- First length of a freezer's evaporator. It takes boiling propane at -30 °C from above the roof and cools the top of the chamber walls, so that chilled air sinks.
- Datum, mm: x from the centre plane to the hinge side, y back from the cabinet's front, z up from the chamber floor.
- Upper end: reducer for 9.5 tube at (85, 750, 1549), facing up. The roof, at z 1,524, has a slot from x 78 to 113, open to the rear from y 743.
- Lower end: solder coupling, 11 outside, at (0, 750, 1156), along x.
- Liner: outer faces at x ±305.8 and y 723.8, rear corners 15.8 radius, ceiling at z 1,473. Passes are 130 apart.
- Outside the liner, plastic strips reach y 32.8.
- Foamed in; tested at 20.7 bar.
- The tube shop bends lengths up to 6 m, at 19 centreline radius or more.
- 3,000 a year.

Copper tube, 9.5 x 0.7 mm, conducts well, bends easily and can be brazed at both ends. At the test pressure its hoop stress is 2.07 x 8.8 / 1.4 = 13 MPa.

From the reducer it drops through the roof's slot, then slants forward until it touches the liner. It makes half a pass at 1,416 mm, a whole one round the back and both sides at 1,286 mm, and half at 1,156 mm. The first lies 57 mm below the ceiling, because chilled air sinks.

Every bend has a centreline radius of 20.5 mm. That is the liner's 15.8 mm corner plus half the tube, so the tube hugs the corner and stays above the 19 mm limit. Its front turns clear the plastic strips by 22 mm.

The lower end runs 26 mm off the liner on centre, clear for the thicker coupling. The whole length is about 4.15 m, within the 6 m that can be bent.

The model, in OpenSCAD:

```openscad
// Evaporator inlet. x and y run as in the brief; z is 0 at the first pass, 1,416 above the chamber floor.
// TOP, PASS_TOP and INLET_Z are heights above the room's floor, which lies 114 below the chamber's.

$fn = 96;

T_LINER = 0.76;
TOP = 1638;
IN_W = 610;
IN_D = 723;
LINER_R = 15;
TUBE = 9.525;
TUBE_WALL = 0.7;
PASS_PITCH = 130;
PASS_TOP = 1530;
PASS_FRONT = 60;
RISER_Y = 750;
TUBE_R = LINER_R + T_LINER + TUBE / 2;
INLET_X = 85;
INLET_Z = TOP + 25;

// Two passes round three walls of the liner; both ends stand off the back for their couplings.
function loop_path() =
    let (
        x = IN_W / 2 + T_LINER + TUBE / 2,
        y = IN_D + T_LINER + TUBE / 2,
        half = [
            [0, RISER_Y, 0], [40, RISER_Y, 0], [100, y, 0], [x, y, 0],
            [x, PASS_FRONT, 0], [x, PASS_FRONT, -PASS_PITCH], [x, y, -PASS_PITCH]
        ]
    )
    concat(half, [for (i = [len(half) - 1 : -1 : 0])
        [-half[i].x, half[i].y, -2 * PASS_PITCH - half[i].z]]);

// Down through the roof, then the first two passes.
function inlet_path() =
    let (
        loop = loop_path(),
        passes = [for (i = [3 : len(loop) - 1]) loop[i]]
    )
    concat([
        [INLET_X, RISER_Y, INLET_Z - PASS_TOP],
        [INLET_X, RISER_Y, 0],
        [INLET_X + 60, passes[0].y, 0]
    ], passes);

function unit(v) = v / norm(v);

// Vector v turned by angle a about the unit axis n.
function turn(v, n, a) =
    v * cos(a) + cross(n, v) * sin(a) + n * (n * v) * (1 - cos(a));

// Direction of leg i, and the axis and angle of the bend at point i.
function leg(p, i) = unit(p[i + 1] - p[i]);
function bend_axis(p, i) = unit(cross(leg(p, i - 1), leg(p, i)));
function bend_angle(p, i) = acos(leg(p, i - 1) * leg(p, i));

// Cross direction of leg i, carried round the bends without twist.
function side(p, i, first) =
    i == 0 ? first : turn(side(p, i - 1, first), bend_axis(p, i), bend_angle(p, i));

// Stations [centre, side, direction] along the path with its corners rounded.
function stations(p, radius, first) =
    let (last = len(p) - 1)
    concat(
        [[p[0], first, leg(p, 0)]],
        [for (i = [1 : last - 1])
            let (
                t = leg(p, i - 1),
                u = side(p, i - 1, first),
                n = bend_axis(p, i),
                angle = bend_angle(p, i),
                m = cross(n, t),
                centre = p[i] - t * radius * tan(angle / 2) + m * radius,
                steps = ceil(angle * $fn / 360)
            )
            for (k = [0 : steps])
                let (a = angle * k / steps)
                [centre - radius * turn(m, n, a), turn(u, n, a), turn(t, n, a)]],
        [[p[last], side(p, last - 1, first), leg(p, last - 1)]]
    );

function ring(s, r) =
    let (v = cross(s[2], s[1]))
    [for (j = [0 : $fn - 1])
        let (a = 360 * j / $fn)
        s[0] + r * (cos(a) * s[1] + sin(a) * v)];

// The skin runs out along the outside of the tube and back along its bore.
module tube(points, radius, d, wall, first = [1, 0, 0]) {
    path = stations(points, radius, first);
    rings = concat(
        [for (s = path) ring(s, d / 2)],
        [for (i = [len(path) - 1 : -1 : 0]) ring(path[i], d / 2 - wall)]
    );
    count = len(rings);

    polyhedron(
        points = [for (r = rings) for (q = r) q],
        faces = [
            for (i = [0 : count - 1])
                for (j = [0 : $fn - 1])
                    let (
                        i2 = (i + 1) % count,
                        j2 = (j + 1) % $fn,
                        a = i * $fn + j,
                        b = i * $fn + j2,
                        c = i2 * $fn + j2,
                        e = i2 * $fn + j
                    )
                    for (f = [[a, e, c], [a, c, b]]) f
        ],
        convexity = 10
    );
}

tube(inlet_path(), radius = TUBE_R, d = TUBE, wall = TUBE_WALL);
```
